- Upper body of a patrol rover; covers the electronics and carries the sensors.
- Datum: floor z 0, x and y from the middle, nose toward −y.
- Meets lower panels along these lines: nose (±115, −179, 216), and up its sides to (±138, −179, 242); front sides from there through (±145, −161, 229) to (±154, −48, 211), then down to the foot; foot (±167, −71 to 91, 152); rear sides from the foot up through (±162, 115, 177), (±154, 118, 211) and (±133, 172, 253) to (±128, 180, 260); tail corners from there down to the tail's foot (±95, 180, 152).
- Top: 49 mm lidar at (0, −105); oval hatch 92 wide, y −112 to 9; lamp ring on three posts, radius 32 round (0, 83); mast at (0, 163); stub aerial at (77, 167); 13 mm cable grommet at (57, 54); M3 screws for the hatch's tabs at (±51, −53) and for the lidar at (±50, −99).
- Nose: camera bezel 132 × 37 at z 239, flaring to 144 wide at its foot, z 220; M10 lamps at x ±100, z 242.
- Upper sides: one more M10 lamp in each, at (±116, −8, 274).
- Right flank, z 234: stop dish 90 × 40 at y 0; 19 mm switch at y 95.
- Tail: charging inlet 54 × 27 at z 170; 16 mm camera at z 245.
- An air vent in each lower side.
- Carries 1 kg on top. 100 a year.

At 100 a year a mould for a body this size is hard to pay back, so the hood is folded sheet: 1.5 mm 5052-H32, laser cut, bent, welded and powder coated.

That asks for flat facets. Roof, forehead, nose, tail and three facets down each side make ten, all from one blank with nine bends. Panels cut one by one would need a weld at each of those nine edges. The inner bend radius equals the sheet's thickness. Bends stop 1 mm short of the corners where facets meet, so the metal doesn't tear there. Edges that close on each other leave 0.1 mm for the weld.

Along the seams to the lower panels, 8 mm fingers and gaps locate the parts without a fixture for each angle. They stand slightly proud and are ground off with the weld.

Openings for hatch, bezel, vents, dish and inlet are cut in the flat blank, 0.3 to 0.4 mm larger all round.

The model, in CadQuery:

```python
"""Hood."""

import math
import cadquery as cq

plate = 2
thin = 1.5
clear = {2: 2.4, 3: 3.4, 4: 4.5, 5: 5.5}  # clearance holes
standoff_hole = {3: 4.2, 4: 7.1}
tub_top = 148
deck_top = tub_top + plate
guard_x = 172
seam = 0.1
relief = 1
finger_w, finger_play, finger_proud = 8, 0.15, 0.25  # the fingers that locate the panels for welding, and are ground off with the seam
sill_gap = 2
roof, sill_z, nose_y, tail_y = 285, deck_top + sill_gap, -179, 180
roof_front, roof_rear = (107, -168, roof), (103, tail_y, roof)
brow_front, brow_rear = (127, nose_y, 265), (133, 172, 253)
cheek, jaw, chin = (138, nose_y, 242), (115, nose_y, 216), (111, -174, 193)
waist_front, waist_mid, waist_rear = (150, -137, 212), (154, -48, 211), (154, 118, 211)
sill_front, sill_rear, haunch, sill_tail = (167, -71, sill_z), (167, 91, sill_z), (162, 115, 177), (95, tail_y, sill_z)
hatch_y = -60
hatch_w = 92
hatch_radii = (95, 36)
hatch_front = -112
tab_at = (51, -53)
lidar_y = -105
lidar_d = 49
lidar_screw = (50, -99)  # button heads, as the sheet is too thin to countersink
eye_z = 239
eye_size = (124, 29, 26)
scallop = [(-65, 11), (-73, -19), (73, -19), (65, 11)]
headlight = (100, 242)
side_lamp_y = -8
vent_outline = [(-64, 6), (81, 6), (84, 41), (75, 54), (-45, 54)]  # along y, and up the skirt
ring_y = 83
ring_screw_r = 32
grommet_at, grommet_hole = (57, 54), 13  # wide enough to pass a USB plug
mast_y = 163
mast_spigot = 6.2
mast_screw_r = 6.5
stub_at = (77, 167)
sma_hole = 6.5
rear_eye_z = 245
stop_y, switch_y, button_z = 0, 95, 234  # on the right shoulder, which stays open when the rover is docked
well_size = (90, 40)
funnel_z, funnel_size, funnel_ear = 170, (54, 27), 34
far = 1200  # larger than the whole shell


def other_side(point):
    return (-point[0], *point[1:])


def facet(a, b, c):
    """The plane of one of the shell's facets, looking outward."""
    a, b, c = cq.Vector(a), cq.Vector(b), cq.Vector(c)
    normal = (b - a).cross(c - a).normalized()
    return cq.Plane(a, normal=normal if normal.dot(a - cq.Vector(0, 0, eye_z)) > 0 else normal * -1)


def both(*points):
    return [facet(*points), facet(*map(other_side, points))]


ROOF, SILL = cq.Plane((0, 0, roof), (1, 0, 0), (0, 0, 1)), cq.Plane((0, 0, sill_z), (1, 0, 0), (0, 0, -1))
NOSE, TAIL = cq.Plane((0, nose_y, eye_z), (1, 0, 0), (0, -1, 0)), cq.Plane((0, tail_y, eye_z), (1, 0, 0), (0, 1, 0))
FOREHEAD, JAW, BELLY = facet(roof_front, other_side(roof_front), brow_front), facet(jaw, other_side(jaw), chin), facet(chin, other_side(chin), sill_front)
BROWS, FLANKS, SKIRTS = both(roof_front, roof_rear, brow_front), both(brow_front, brow_rear, waist_rear), both(waist_rear, sill_front, sill_rear)
CHEEKS, UPPER_ARCHES, LOWER_ARCHES = both(waist_front, waist_mid, sill_front), both(jaw, cheek, sill_front), both(jaw, chin, sill_front)
HAUNCHES, HIPS, HEELS = both(brow_rear, haunch, sill_tail), both(brow_rear, waist_rear, haunch), both(haunch, sill_rear, sill_tail)
FINGERS = [(JAW, NOSE, jaw, other_side(jaw), (0.08, 0.92)), (SILL, TAIL, sill_tail, other_side(sill_tail), (0.2, 0.8))]
for k, side in enumerate((tuple, other_side)):
    FINGERS += [(CHEEKS[k], FLANKS[k], side(waist_front), side(waist_mid), (0.1, 0.7)), (HAUNCHES[k], TAIL, side(sill_tail), side(brow_rear), (0.25, 0.7)),
                (SILL, SKIRTS[k], side(sill_front), side(sill_rear), (0.45,))]
VENT = cq.Plane((sill_front[0], 0, sill_z), (0, 1, 0), SKIRTS[0].zDir)
RIGHT_VENT = cq.Plane((-sill_front[0], 0, sill_z), (0, -1, 0), SKIRTS[1].zDir)
FUNNEL = cq.Plane((0, tail_y, funnel_z), (1, 0, 0), (0, 1, 0))
REAR_EYE = cq.Plane((0, tail_y, rear_eye_z), (1, 0, 0), (0, 1, 0))


def on_shoulder(y):
    """A place on the right flank, at the height of the buttons."""
    flank, start = FLANKS[1], cq.Vector(0, y, button_z)
    x = (flank.origin - start).dot(flank.zDir) / flank.zDir.x
    return cq.Plane((x, y, button_z), (0, 1, 0), flank.zDir)


def on_brow(brow, x):
    """The place of a side lamp."""
    point = cq.Vector(x, side_lamp_y, 274)
    return cq.Plane(point - brow.zDir * (point - brow.origin).dot(brow.zDir), normal=brow.zDir)


WELL, SWITCH = on_shoulder(stop_y), on_shoulder(switch_y)


def beyond(plane, inset=0):
    """All that lies outside a plane, or outside the plane moved inward."""
    return cq.Workplane(plane).rect(far, far).extrude(far).translate(plane.zDir * -inset)


def hull(inset):
    """The faceted body of the shell, or with an inset the room inside it."""
    body = cq.Workplane("XY", origin=(0, (nose_y + tail_y) / 2, (sill_z + roof) / 2)).box(
        2 * guard_x, tail_y - nose_y - 2 * inset, roof - sill_z - 2 * inset)
    for plane in (FOREHEAD, JAW, BELLY, *BROWS, *FLANKS, *SKIRTS, *CHEEKS, *HAUNCHES, *HIPS, *HEELS):
        body = body.cut(beyond(plane, inset))
    for upper, lower in zip(UPPER_ARCHES, LOWER_ARCHES):  # two facets that meet in a hollow crease
        body = body.cut(beyond(upper, inset).intersect(beyond(lower, inset)))
    return body


HULLS = [(inset, hull(inset)) for inset in (0, thin)]


def fingers(plane):
    """A facet's share of the finger joints, as (width, reach past the seam, place, is it a finger or the gap for one)."""
    for first, second, start, end, fractions in FINGERS:
        if plane is first or plane is second:
            other = second if plane is first else first
            along, angle = plane.zDir.cross(other.zDir).normalized(), plane.zDir.getAngle(other.zDir)
            onward = along.cross(plane.zDir)
            reach = (finger_proud + thin * min(math.cos(angle), 0)) / math.sin(angle)
            for fraction in fractions:
                near = cq.Vector(start) + (cq.Vector(end) - cq.Vector(start)) * fraction
                near = near - plane.zDir * (near - plane.origin).dot(plane.zDir)
                near = near + onward * ((other.origin - near).dot(other.zDir) / onward.dot(other.zDir))
                for k in (-1, 0, 1):
                    place = cq.Plane(near + along * (k * finger_w), onward, plane.zDir)
                    if (k == 0) == (plane is first):
                        yield finger_w - finger_play, reach, place, True
                    elif math.cos(angle) > 0.01:  # from a right angle on, the edge stands far enough back as it is
                        yield finger_w + finger_play, -reach * math.cos(angle) - thin * math.sin(angle) - seam, place, False


def facet_plate(plane):
    # The sheet behind one facet. Its square edges leave a groove at each seam, which the weld fills
    outside, inside = (max(body.faces().vals(), key=lambda f: f.normalAt().dot(plane.zDir)).translate(plane.zDir * inset) for inset, body in HULLS)
    outline = outside.intersect(inside).clean().Faces()[0].outerWire().offset2D(-seam / 2, "intersection")[0]
    sheet = cq.Workplane(plane).add(outline).toPending().extrude(-thin)
    for width, reach, place, is_finger in fingers(plane):
        middle = reach - thin if is_finger else reach + thin
        block = cq.Workplane(place).center(middle, 0).rect(2 * thin, width).extrude(-thin)
        sheet = sheet.union(block) if is_finger else sheet.cut(block)
    return sheet


def faceted(*creases):
    """Facets of the shell folded from one blank, with a bend between each pair of planes."""
    planes = {id(plane): plane for pair in creases for plane in pair}
    plates, bends = {key: facet_plate(plane) for key, plane in planes.items()}, []
    for a, b in creases:
        along, angle = a.zDir.cross(b.zDir).normalized(), math.degrees(a.zDir.getAngle(b.zDir))
        onward = along.cross(a.zDir)
        inset_a, inset_b = a.origin - a.zDir * (2 * thin), b.origin - b.zDir * (2 * thin)
        centre = inset_a + onward * ((inset_b - inset_a).dot(b.zDir) / onward.dot(b.zDir))
        spans = []
        for plane, way in ((a, onward), (b, b.zDir.cross(along))):
            trimmed = plates[id(plane)].cut(beyond(cq.Plane(centre, along, way)))
            plates[id(plane)] = trimmed
            corners = [v.Center() - centre for v in trimmed.vertices().vals()]
            spans.append([v.dot(along) for v in corners if abs(v.dot(way)) < 1e-4])
        start, end = max(map(min, spans)) + relief, min(map(max, spans)) - relief
        bends.append(
            cq.Workplane(cq.Plane(centre, along, onward))
            .moveTo((start + end) / 2, 1.5 * thin)
            .rect(end - start, thin)
            .revolve(angle, (0, 0, 0), (1, 0, 0))
        )
    folded_up, *others = [*plates.values(), *bends]
    for other in others:
        folded_up = folded_up.union(other)
    return folded_up


def hatch(grow):
    side, end = hatch_radii[0] + grow, hatch_radii[1] + grow
    offset = hatch_radii[0] - hatch_w / 2  # of the centres of the two sides
    front = hatch_front - grow
    front_x = math.sqrt(side**2 - (front - hatch_y) ** 2) - offset
    rise = math.sqrt((side - end) ** 2 - offset**2)  # to the centre of the rounded end
    end_x = offset * side / (side - end) - offset
    end_y = hatch_y + rise * side / (side - end)
    return (
        cq.Workplane(ROOF)
        .moveTo(front_x, front)
        .threePointArc((side - offset, hatch_y), (end_x, end_y))
        .threePointArc((0, hatch_y + rise + end), (-end_x, end_y))
        .threePointArc((offset - side, hatch_y), (-front_x, front))
        .close()
        .extrude(-thin)
    )


def rounded(plane, points, radius, grow):
    """The tool for an opening with rounded corners."""
    outline = cq.Wire.makePolygon([cq.Vector(*p) for p in points], close=True)
    outline = outline.fillet2D(radius, outline.Vertices()).offset2D(grow)[0]
    return cq.Workplane(plane).add(outline.moved(cq.Location(plane))).toPending().extrude(-thin)


def slot(plane, length, width):
    return cq.Workplane(plane).slot2D(length, width).extrude(-thin)


def holes(plane, diameter, points=((0, 0),)):
    return cq.Workplane(plane).pushPoints(list(points)).circle(diameter / 2).extrude(-thin)


folds = [(ROOF, FOREHEAD), (FOREHEAD, NOSE), (ROOF, TAIL), *((ROOF, brow) for brow in BROWS), *zip(BROWS, FLANKS), *zip(FLANKS, SKIRTS)]
hood = faceted(*folds)

openings = [
    hatch(0.3),
    holes(ROOF, lidar_d + 2, [(0, lidar_y)]),
    slot(NOSE, eye_size[0] + 8.6, eye_size[1] + 8.6),
    rounded(NOSE, scallop, 3, 0.3),
    slot(FUNNEL, funnel_size[0] + 0.6, funnel_size[1] + 0.6),
    slot(WELL, well_size[0] + 0.8, well_size[1] + 0.8),
]
for s, vent in ((1, VENT), (-1, RIGHT_VENT)):
    openings.append(rounded(vent, [(s * u, v) for u, v in vent_outline][::s], 5, 0.4))

openings += [
    holes(ROOF, clear[3], [(s * x, y) for x, y in (tab_at, lidar_screw) for s in (1, -1)]),
    cq.Workplane(ROOF).center(0, mast_y).polarArray(mast_screw_r, 30, 360, 3).circle(clear[3] / 2).extrude(-thin),
    holes(FUNNEL, clear[3], [(funnel_ear, 0), (-funnel_ear, 0)]),
    cq.Workplane(ROOF).center(0, ring_y).polarArray(ring_screw_r, 60, 360, 3).circle(standoff_hole[3] / 2).extrude(-thin),
    holes(ROOF, mast_spigot + 0.4, [(0, mast_y)]),
    holes(ROOF, grommet_hole, [grommet_at]),
    holes(ROOF, sma_hole, [stub_at]),
    holes(NOSE, 10.4, [(s * headlight[0], headlight[1] - eye_z) for s in (1, -1)]),
    *(holes(on_brow(brow, s * 115.5), 10.4) for s, brow in zip((1, -1), BROWS)),
    holes(REAR_EYE, 16.3),
    holes(SWITCH, 19.3),
]
for opening in openings:
    hood = hood.cut(opening)

result = hood
```
